Four stiff supply cables enter a panelboard from above and end in lugs on two breakers. Their weight and pull must not reach the terminals, so they need a support to which the installer can tie them.

Positions are from the midpoint between two M5 threads in the mounting pan, on the pan's front face.

- The M5 threads are 59 mm to the left and right.
- Cables: 95 mm² copper, about 17.5 mm across, running upright at 41.5 and 76.5 mm to each side. At the lugs their axes are 32.75 mm in front of the pan, and they should run straight from there.
- Terminal shields end 35.5 mm below the datum; the box's roof is 109.5 mm above it.
- Load: 200 N downward, all cables together.
- Ordinary cable ties, threaded from the front or above with the pan in place.
- The pan is bare galvanised steel and earthed; this part must be earthed through it.
- Indoor use, 400 boards a year with one support each.

This is a tie support that holds four cables in line with their lugs. It is laser cut from 1.5 mm galvanised sheet and folded to a Z, 190 mm long. Bare zinc on the bare pan earths it without a lead, and tumbling takes off burrs that could cut a cable.

The tie face stands 24 mm off the pan. A cable of 8.75 mm radius lying on it has its axis at 32.75 mm, level with the lug, so a tight tie does not bend it. Each cable has two 10 x 3 mm slots, 22 mm apart, which leave 19 mm between them for the 17.5 mm cable.

The web is on the lower side, so the space behind the slots is open from above for threading a tie. The foot points down, clear of the tie face, and both screws are reached from the front.

At the cables' axes the pull gives 200 N x 32.75 mm = 6.55 N m. Along the screw line, less the holes, the foot has 67 mm³: about 98 MPa if its whole length shares the load. Outer corners are rounded to 3 mm for hands and cables.

CAD program (CadQuery, mm):

```python
"""Cable bar. The four source cables are tied to it in line with their lugs, which keeps their pull off the terminals.

The origin is on the pan's front face, 25 above the midpoint between the two M5 threads; y runs up, z toward the user.
"""

import cadquery as cq

SHEET = 1.5
HAND_R = 3  # corners of sheet that hands or cables meet
CLEAR = {4: 4.5, 5: 5.5, 6: 6.6, 8: 9, 10: 11}  # clearance holes by thread
ZED_FOOT = 22
TIE_SLOT = (10, 3)
SOURCE_TIE_SPAN = 22
CABLE_BAR_Z, CABLE_BAR_LENGTH, CABLE_BAR_TOP, CABLE_BAR_HEIGHT, CABLE_BAR_SCREW = 914, 190, 26, 24, 25
MAIN_X = 59
MAIN_POLE = 35
SIDES = (-1, 1)
CABLE_BAR_SCREWS = [(i * MAIN_X, CABLE_BAR_Z - CABLE_BAR_SCREW) for i in SIDES]
POLE_A_XS = [i * MAIN_X - MAIN_POLE / 2 for i in SIDES]
POLE_B_XS = [i * MAIN_X + MAIN_POLE / 2 for i in SIDES]
POLE_XS = sorted(POLE_A_XS + POLE_B_XS)


def zed(top, height, length):
    """A Z section along x: its top lies over the origin, its foot beyond the web, toward -y."""
    front = -top / 2
    back = front + SHEET
    foot = front - ZED_FOOT
    near = cq.selectors.NearestToPointSelector
    return (
        cq.Workplane("YZ")
        .polyline([
            (top / 2, height),
            (front, height),
            (front, SHEET),
            (foot, SHEET),
            (foot, 0),
            (back, 0),
            (back, height - SHEET),
            (top / 2, height - SHEET),
        ])
        .close()
        .extrude(length / 2, both=True)
        .edges(near((0, front, height)) + near((0, back, 0)))
        .fillet(2 * SHEET)
        .edges(near((0, front, SHEET)) + near((0, back, height - SHEET)))
        .fillet(SHEET)
    )


bar = (
    zed(CABLE_BAR_TOP, CABLE_BAR_HEIGHT, CABLE_BAR_LENGTH)
    .edges("|Z")
    .edges("<Y or >Y")
    .fillet(HAND_R)
)

# The two slots that a cable tie is threaded through, at each pole.
tie_slots = [(x + i * SOURCE_TIE_SPAN / 2, 0) for x in POLE_XS for i in SIDES]

result = (
    bar.copyWorkplane(cq.Workplane("XY"))
    .pushPoints([(x, z - CABLE_BAR_Z) for x, z in CABLE_BAR_SCREWS])
    .circle(CLEAR[5] / 2)
    .cutBlind(CABLE_BAR_HEIGHT)
    .pushPoints(tie_slots)
    .slot2D(*TIE_SLOT, angle=90)
    .cutBlind(CABLE_BAR_HEIGHT)
)
```
